The motor of a belt-driven vacuum pump has a 24 mm shaft, 50 mm long from its shoulder, with an 8 x 7 mm key lying from 6 to 46 mm. It runs at 1,420 r/min with 7.4 N m, about 16 at peak. It needs a pulley for two SPZ belts, 12 mm apart, whose middle runs 20 mm from the shoulder; the other pulley has a 280 mm datum diameter and should turn at about 320 r/min. A guard's back wall stands 55 mm from the shoulder. The shaft's end has no thread, so the pulley must hold itself in place lengthwise, and a fitter must be able to reach whatever locks it. Yearly need: 1,000.

Dividing 280 by 1,420/320 gives a datum diameter of 63 mm. At this size SPZ grooves are cut at 34 degrees, because a belt bent this tightly spreads at its inside and loses some of its wedge angle.

The piece is small and round enough to turn from cast iron bar, with no pattern. Grooves and bore are cut in one chucking, so they run true with each other. The grooved rim is 30 mm wide and 67 mm across. Under the grooves 7 mm of iron remains over the keyway, which is broached.

With no thread on the shaft's end, an M6 set screw presses on the key and locks the pulley lengthwise. It can't sit among the grooves, so a 48 mm hub runs on past the rim to a length of 48 mm. The screw enters there, 41 mm from the shoulder, where a key can reach it from outside. The hub ends 7 mm short of the guard's wall.

CAD program (FreeCAD, mm):

```python
"""Motor pulley."""

from math import radians, tan

import FreeCAD as App
import Part
from FreeCAD import Vector

KEY_W = 8
KEYWAY_DEPTH = 3.3
MOTOR_Y = 333
MOTOR_SHAFT_D = 24
MOTOR_DATUM = 63
GROOVE_PITCH = 12
GROOVE_DEPTH = 11
DATUM_W = 8.5
DATUM_DEPTH = 2
BELT_Y = 353
PULLEY_W = 30
HUB_LEAD = 1
MOTOR_PULLEY_L = 48
MOTOR_HUB_D = 48
SET_SCREW_AT = 41
UP = Vector(0, 0, 1)
BACK = Vector(0, 1, 0)


def turned(points):
    """Revolves corners (r, z) about z."""
    corners = [Vector(r, 0, z) for r, z in points]
    profile = Part.Face(Part.makePolygon(corners + corners[:1]))
    return profile.revolve(Vector(0, 0, 0), UP, 360)


def keyed_bore(bore, length):
    """A hub's bore along z, with a lead-in at z = 0 and its keyway toward +y."""
    hole = turned([(0, 0), (bore / 2 + HUB_LEAD, 0), (bore / 2, HUB_LEAD), (bore / 2, length), (0, length)])
    keyway = Part.makeBox(KEY_W, bore / 2 + KEYWAY_DEPTH, length, Vector(-KEY_W / 2, 0, 0))
    return hole.fuse(keyway)


def vee(datum, middle, angle, depth):
    """Corners (r, z) of an SPZ section."""
    top, slope = datum / 2 + DATUM_DEPTH, tan(radians(angle / 2))
    wide, narrow = DATUM_W / 2 + DATUM_DEPTH * slope, DATUM_W / 2 - (depth - DATUM_DEPTH) * slope
    return [(top, middle - wide), (top - depth, middle - narrow), (top - depth, middle + narrow), (top, middle + wide)]


r, middle, hub = MOTOR_DATUM / 2 + DATUM_DEPTH, BELT_Y - MOTOR_Y, MOTOR_HUB_D / 2
near, far = middle - PULLEY_W / 2, middle + PULLEY_W / 2

grooves = []
for side in (-1, 1):
    grooves += vee(MOTOR_DATUM, middle + side * GROOVE_PITCH / 2, 34, GROOVE_DEPTH)

pulley = turned(
    [(0, 0), (hub, 0), (hub, near), (r, near)]
    + grooves
    + [(r, far), (hub, far), (hub, MOTOR_PULLEY_L - 1), (hub - 1, MOTOR_PULLEY_L), (0, MOTOR_PULLEY_L)]
)
pulley = pulley.cut(keyed_bore(MOTOR_SHAFT_D, MOTOR_PULLEY_L))
pulley = pulley.cut(Part.makeCylinder(6 / 2, r, Vector(0, 0, SET_SCREW_AT), BACK))

result = pulley.removeSplitter()
Part.show(result)
```
